This plate is the adjustable top of a floor support under a radiation-lab track. Two parallel beams, each 45 mm wide, cross it at x = ±390 mm from its middle and rest on it. It hangs on eight upright M12 studs at (±535, ±67), (±294, 0) and (±98, 0), clamped between flange nuts 26 mm across, which set its height.

Beside the beams sit four locating blocks, each held by an M8 screw at (±450, ±65), and two angles with M8 screws at (±444.5, 0). All of these screw down from above, and there is no access from below once the plate is level. Allow 1.7 kN from one beam. The floor is washed often, and the plate is in plain view. We need 48 a year.

The plate has to carry a beam between studs, take threads and survive washing. I use 10 mm stainless 304, laser cut and polished.

The outline is 1,200 x 200 mm with 10 mm corners. That leaves 65 mm beyond the end studs and 33 mm beside them, enough for the 26 mm nut flanges. The stud holes are 13.5 mm, so the plate can be levelled without binding.

A beam at 390 lies between studs at 294 and 535. The bending moment is 1,700 x 96 x 145 / 241 = 98 N m. Across the 170 mm left between slots the stress is 35 MPa, and the plate sinks about 0.17 mm.

The six M8 holes are drilled and tapped right through, since nobody can reach a nut below. Ten millimetres gives eight threads. The plate also has eight slots 10 mm wide and four 11 mm holes that these fittings don't use.

The model, in CadQuery:

```python
"""Level plate."""

import cadquery as cq

PLATE_L, PLATE_W, PLATE_T, PLATE_R = 1200, 200, 10, 10
STUDS = [(x, y) for x in (-535, 535) for y in (-67, 67)] + [(x, 0) for x in (-294, -98, 98, 294)]
BLOCK_L = 75
BLOCK_Y = 65
PLATE_SLOTS = [(200, 0, 64), (384, 0, 44), (374, -BLOCK_Y, 112), (374, BLOCK_Y, 112)]  # x, y, length
SPARE_HOLES = [(x, y) for x in (-480, 480) for y in (-18, 18)]
ANGLE_HOLE = 32
BAR = 45
GAUGE = 780
BEAM_OUT = (GAUGE + BAR) / 2
CLEAR = {3: 3.4, 4: 4.5, 5: 5.5, 6: 6.6, 8: 9, 10: 11, 12: 13.5}
BOTH = (-1, 1)

plate = (
    cq.Workplane("XY")
    .box(PLATE_L, PLATE_W, PLATE_T, centered=(True, True, False))
    .edges("|Z")
    .fillet(PLATE_R)
    .faces(">Z")
    .workplane()
    .pushPoints(STUDS)
    .hole(CLEAR[12])
    .pushPoints(SPARE_HOLES)
    .hole(CLEAR[10])
)

for x, y, length in PLATE_SLOTS:
    plate = plate.pushPoints([(s * x, y) for s in BOTH]).slot2D(length, 10).cutBlind(-PLATE_T)

# M8
plate = (
    plate.rarray(2 * BEAM_OUT + BLOCK_L, 2 * BLOCK_Y, 2, 2)
    .hole(8)
    .pushPoints([(s * (BEAM_OUT + ANGLE_HOLE), 0) for s in BOTH])
    .hole(8)
)

result = plate
```
